Please design the upper cover for the hub of a crop-spraying drone, 300 a year. It keeps rain, spray and hose water off the electronics, and stands in the sun all season.

Datum: hub centre, level with the arms' axes; y to the nose. Its rim meets a lower shell whose outline has these corners, mirrored in x: (42, −232), (64, −220), (76, −194), (165, −142.6), (184, −82), (206, −62), (206, 62), (184, 82), (165, 142.6), (70, 197.4) mm. Six arms leave at 60° steps, the first along x, each through a rubber grommet with a 48 mm groove, 206 mm from the centre. Between the grommets a rubber strip, 14 mm high and 2 mm thick, is glued inside the lower shell. It stands 7 mm above the arms' axes, with its outer face 1.75 mm inside the outline.

Four brackets with M3 threads end at (±170, ±117), 22 mm up. They face outwards, 17° from x, and lean back 3°. Equipment inside reaches 44 mm up. The cover comes off for service.

A cover over 400 mm wide, at 300 a year, doesn't repay an injection mould. I vacuum-form it over a plug from 2.5 mm ASA, which stands sunlight; the wall draws down to about 1.9 mm.

The sides lean 3°, so they lie flat on the brackets and release from the plug. Corners in plan are rounded to 10 mm and the top edge to 6 mm, so that the sheet doesn't thin out there.

The top is a shallow crown of 720 mm radius, which sheds water and clears the equipment. A band 140 mm wide is sunk 7 mm into it, and the band's ramps stiffen the thin top. Two short flutes lie in it near the nose.

The rim stops 0.3 mm above the arms' axes, half of the seam's gap. The rubber strip shuts that gap against the hose: the cover's wall presses about 0.2 mm into it at the rim and 0.5 mm at the strip's top. Six half-round notches of 48 mm fit the grommets, and four 3.4 mm holes take the screws. A trimming jig guides both.

The part in FreeCAD (millimetres):

```python
"""Canopy."""

import math
import FreeCAD as App
import Part
from FreeCAD import Vector

ARMS = 6
ARM_STEP = 360 / ARMS
M3, M4, M5 = 3, 4, 5
CLEAR = {M3: 3.4, M4: 4.5, M5: 5.5}
CLAMP_H = 27
SHELL_APOTHEM, SEAM = 206, 0.6
SHELL_T = 1.9
SHELL_HALF = [(42, -232), (64, -220), (76, -194), (165, -142.6), (184, -82), (206, -62), (206, 62), (184, 82), (165, 142.6), (70, 197.4)]
SHELL_CORNER, SHELL_EDGE = 10, 6
CANOPY_DRAFT, CROWN_H, CROWN_R, CROWN_Y = 3, 80, 720, 0
BAND_HALF, BAND_DEPTH, BAND_RAMP = 70, 7, 10
FLUTE_XS, FLUTE_YS, FLUTE_R, FLUTE_DEPTH = (-62, -36), (143, 174), 4, 1  # two short flutes across the band, at the nose
NOTCH_D = 48
LUG_SIDE = 9.525
LUG_ALONG = 0.6


def cos(a):
    return math.cos(math.radians(a))


def tan(a):
    return math.tan(math.radians(a))


def capsule(r, start, end):
    """A round-ended rod between the centres of its two ends."""
    way = (end - start).normalize()
    up = way.cross(Vector(0, 1, 0)).normalize()
    slant = (up + way).normalize()
    back = (up - way).normalize()
    profile = Part.Wire([
        Part.Arc(start - way * r, start + back * r, start + up * r).toShape(),
        Part.LineSegment(start + up * r, end + up * r).toShape(),
        Part.Arc(end + up * r, end + slant * r, end + way * r).toShape(),
        Part.LineSegment(end + way * r, start - way * r).toShape(),
    ])
    return Part.Face(profile).revolve(start, way, 360)


def both_sides(half):
    return half + [(-x, y) for x, y in reversed(half)]


def lug_places():
    """Points and outward directions on the four short facets of the shell at the seam."""
    a, b = Vector(*SHELL_HALF[7], 0), Vector(*SHELL_HALF[8], 0)
    mid, out = a + (b - a) * LUG_ALONG, Vector((b - a).y, -(b - a).x, 0).normalize()
    return [(Vector(sx * mid.x, sy * mid.y, 0), Vector(sx * out.x, sy * out.y, 0)) for sx in (1, -1) for sy in (1, -1)]


LUG_Z = CLAMP_H - LUG_SIDE / 2
LUG_X = -LUG_Z * tan(CANOPY_DRAFT) - SHELL_T / cos(CANOPY_DRAFT)


def shell_plan(inset, z):
    """The faceted outline of both shells, with rounded corners, at height z."""
    corners = [Vector(x, y, z) for x, y in both_sides(SHELL_HALF)]
    arcs = []
    for i, p in enumerate(corners):
        u = (p - corners[i - 1]).normalize()
        w = (corners[(i + 1) % len(corners)] - p).normalize()
        m, n = Vector(u.y, -u.x, 0), Vector(w.y, -w.x, 0)  # outward normals of the two sides
        r = math.copysign(SHELL_CORNER, u.cross(w).z)  # negative in the hollow corners
        centre = p - (m + n) * (r / (1 + m.dot(n)))
        arcs.append([centre + d * (r - inset) for d in (m, (m + n).normalize(), n)])
    edges = []
    for i, arc in enumerate(arcs):
        edges.append(Part.LineSegment(arcs[i - 1][2], arc[0]).toShape())
        edges.append(Part.Arc(*arc).toShape())
    return Part.Wire(edges)


def shell_walls(inset, height, draft, below=0):
    """The wall of both shells, from the seam up, inset from the outside."""
    plans = [shell_plan(inset / cos(draft) + z * tan(draft), z) for z in (-below, height)]
    return Part.makeLoft(plans, True, True)


def crown_body(inset):
    """The crown with its sunken band, turned about an axis along x."""
    r, low, x0, x1, end = CROWN_R - inset, CROWN_R - inset - BAND_DEPTH, BAND_HALF + inset / 3, BAND_HALF + BAND_RAMP + inset / 3, 230

    def on(radius, x):
        return Vector(x, 0, math.sqrt(radius ** 2 - x ** 2))

    def side(p):
        """The edges from the band out to the end of the crown and down."""
        return [
            Part.Arc(p[0], p[1], p[2]).toShape(),
            Part.LineSegment(p[2], p[3]).toShape(),
            Part.Arc(p[3], p[4], p[5]).toShape(),
            Part.Arc(p[5], p[6], p[7]).toShape(),
            Part.LineSegment(p[7], p[8]).toShape(),
        ]

    # the ramp, rounded into the band at its foot and into the crown at its top
    a, b = on(low, x0), on(r, x1)
    u = (b - a).normalize()
    n = Vector(-u.z, 0, u.x)
    foot_r, top_r = 12 + inset, 12 - inset
    h = a.dot(n) + foot_r
    foot = n * h + u * math.sqrt((low + foot_r) ** 2 - h ** 2)
    h = a.dot(n) - top_r
    top = n * h + u * math.sqrt((r - top_r) ** 2 - h ** 2)
    right = [
        foot * (low / (low + foot_r)),
        foot + (a - foot).normalize() * foot_r,
        foot - n * foot_r,
        top + n * top_r,
        top + (b - top).normalize() * top_r,
        top * (r / (r - top_r)),
        on(r, 150),
        on(r, end),
        Vector(end, 0, 400),
    ]
    left = [Vector(-p.x, 0, p.z) for p in right]

    edges = [Part.Arc(left[0], on(low, 0), right[0]).toShape()]
    edges += side(right)
    edges.append(Part.LineSegment(right[8], left[8]).toShape())
    edges += reversed(side(left))
    section = Part.Face(Part.Wire(edges))
    crown = section.revolve(Vector(0, 0, 0), Vector(1, 0, 0), 80)
    crown.rotate(Vector(0, 0, 0), Vector(1, 0, 0), -40)
    crown.translate(Vector(0, CROWN_Y, CROWN_H - CROWN_R))
    return crown


def canopy_body(inset, below=0):
    """The crowned top with its sunken band, on the faceted wall."""
    body = shell_walls(inset, CROWN_H + 2, CANOPY_DRAFT, below).common(crown_body(inset)).Solids[0]
    tops = [f for f in body.Faces if min(v.Z for v in f.Vertexes) > 1]
    rim = [e for f in tops for e in f.Edges if sum(any(e.isSame(o) for o in g.Edges) for g in tops) == 1]
    body = body.makeFillet(SHELL_EDGE - inset, rim)
    for y in FLUTE_YS:
        over = CROWN_R - BAND_DEPTH + FLUTE_R - FLUTE_DEPTH
        a, b = (Vector(x, y, CROWN_H - CROWN_R + math.sqrt(over ** 2 - x ** 2 - (y - CROWN_Y) ** 2)) for x in FLUTE_XS)
        body = body.cut(capsule(FLUTE_R + inset, a, b))
    return body


def arm_notches():
    notch = Part.makeCylinder(NOTCH_D / 2, 20, Vector(SHELL_APOTHEM + 10, 0, 0), Vector(-1, 0, 0))
    return [notch.rotated(Vector(0, 0, 0), Vector(0, 0, 1), k * ARM_STEP) for k in range(ARMS)]


def canopy_screw_places():
    """On the canopy's outside, with the direction out of the wall."""
    places = []
    for point, out in lug_places():
        way = (out + Vector(0, 0, tan(CANOPY_DRAFT))).normalize()
        places.append((point + out * LUG_X + Vector(0, 0, LUG_Z) + way * SHELL_T, way))
    return places


part = canopy_body(0).cut(canopy_body(SHELL_T, 2))
part = part.cut(Part.makeBox(600, 600, 10, Vector(-300, -300, SEAM / 2 - 10)))
part = part.cut(arm_notches())
part = part.cut([Part.makeCylinder(CLEAR[M3] / 2, 4 * SHELL_T, p - way * (2 * SHELL_T), way) for p, way in canopy_screw_places()])

result = part
Part.show(result)
```
